The control panel on top of an outdoor robotic mower needs a skin that customers press the keys through. It also has to keep rain out of the key holes and hide a moulding scar.

The panel is a flat raised field, 148 x 62 mm with 3 mm corners. From its centre, x to the left of the mower and y rearward:
- four key holes, 13 mm across, at y 8 and x −7, 13, 33 and 53;
- a tinted window pane, 90 x 19 mm, flush with the surface, at (23, −18), over a display 84 mm wide;
- a stop button through a 22.5 mm hole at (−49, 2), whose 26 mm gasket seals on the skin;
- the scar, 7 mm across, at (−30, −23).

Sun, rain and wet fingers are normal. Quantity: 20,000 a year.

A single sheet of PET, 0.25 mm thick, covers the whole field. It is thin enough to give under a finger over a 13 mm hole and needs no moving key caps, so there is no gap for rain. It is glued down, and its outline and corners match the raised field. Plain PET goes yellow and brittle in the sun, and would then crack over the keys and let rain in, so the sheet is of a UV-stabilised outdoor grade.

The key holes and the scar stay covered. Only two openings are cut. The one for the display is 84 x 14 mm, smaller than the pane, so the film laps over the pane's edge by 3 mm at the ends and 2.5 along the sides and seals it. The one for the stop button is 22.5 mm, which leaves a ring under the gasket to seal on.

Outline and openings are cut in one stroke of a steel-rule die, so they keep their places to each other.

CAD program (OpenSCAD, mm):

```openscad
// Panel film. The origin lies 20 mm ahead of the panel's centre, on the glued face; x and y run as in the brief.

$fn = 96;

PANEL_AT = [0, 20];
PANEL_SIZE = [148, 62];
FILM_T = 0.25;  // PET, UV-stabilised outdoor grade
WINDOW_AT = [23, 2];
WINDOW_SIZE = [84, 14];
STOP_AT = [-49, 22];
STOP_D = 22;

module oblong(size, r) {
    offset(r = r)
        square([size[0] - 2 * r, size[1] - 2 * r], center = true);
}

linear_extrude(height = FILM_T)
    difference() {
        translate(PANEL_AT) oblong(PANEL_SIZE, r = 3);
        translate(WINDOW_AT) oblong(WINDOW_SIZE, r = 1);
        translate(STOP_AT) circle(d = STOP_D + 0.5);
    }
```
